Each wheel of a two-wheeled garden cart needs a short axle; that makes 100,000 a year. Measure from the inner end of a steel bush welded across the frame. The bush has a 12.27 mm bore and ends at 66 mm. Next comes the wheel's plastic hub, 42 mm long with a 12.1 mm bore. Beyond the hub's outer face is a recess, 32 mm across at its floor and 6 mm deep; nothing may stand out of it. The wheel turns freely, and neither wheel nor axle may come out sideways. A kerb puts 450 N on the tyre, 25.5 mm outside the bush. The cart lives outdoors and gets wet. The wheel must be replaceable with hand tools.

A plain pin with a clip groove at each end does this, with no thread or weld. I make it 11.8 mm in diameter, which leaves 0.3 mm of play in the hub and almost 0.5 mm in the bush. Bending at the bush's mouth is 450 N × 25.5 mm = 11.5 N·m, or 71 MPa on the full section.

The grooves are 10 mm in diameter and 1.25 mm wide, for standard E-rings. Both lie outside the bush and the hub, so they don't weaken the loaded length. The land between them is 109.1 mm against 108 mm of bush and hub, which leaves about 1.2 mm of end play. A 3 mm shoulder beyond each groove backs the ring, and the outer end stays inside the recess.

At 100,000 a year the pin is headed from C10C wire, the grooves are rolled, and zinc plating protects it.

The part in CadQuery (millimetres):

```python
"""Axle, along z from its own inner end, which stands about 5 mm inward of the bush's inner end.

WHEEL_Y and BUSH_Y run from the cart's middle to the inner ends of the hub and the bush.
"""

import cadquery as cq

WHEEL_Y = 210
HUB_Z = 42
BUSH_Y = 143.5
AXLE_GROOVE = (10, 1.25)
AXLE = [(11.8, 3), AXLE_GROOVE, (11.8, WHEEL_Y + HUB_Z - BUSH_Y + 0.6), AXLE_GROOVE, (11.8, 3)]  # (diameter, length)


def contour(steps):
    """The (r, z) outside of a turned piece."""
    points, z = [], 0
    for d, long in steps:
        points += [(d / 2, z), (d / 2, z + long)]
        z += long
    return points


length = sum(long for d, long in AXLE)

result = (
    cq.Workplane("XZ")
    .polyline([(0, 0), *contour(AXLE), (0, length)])
    .close()
    .revolve(360, (0, 0), (0, 1))
    .faces("<Z or >Z")
    .edges()
    .chamfer(0.5)
)
```
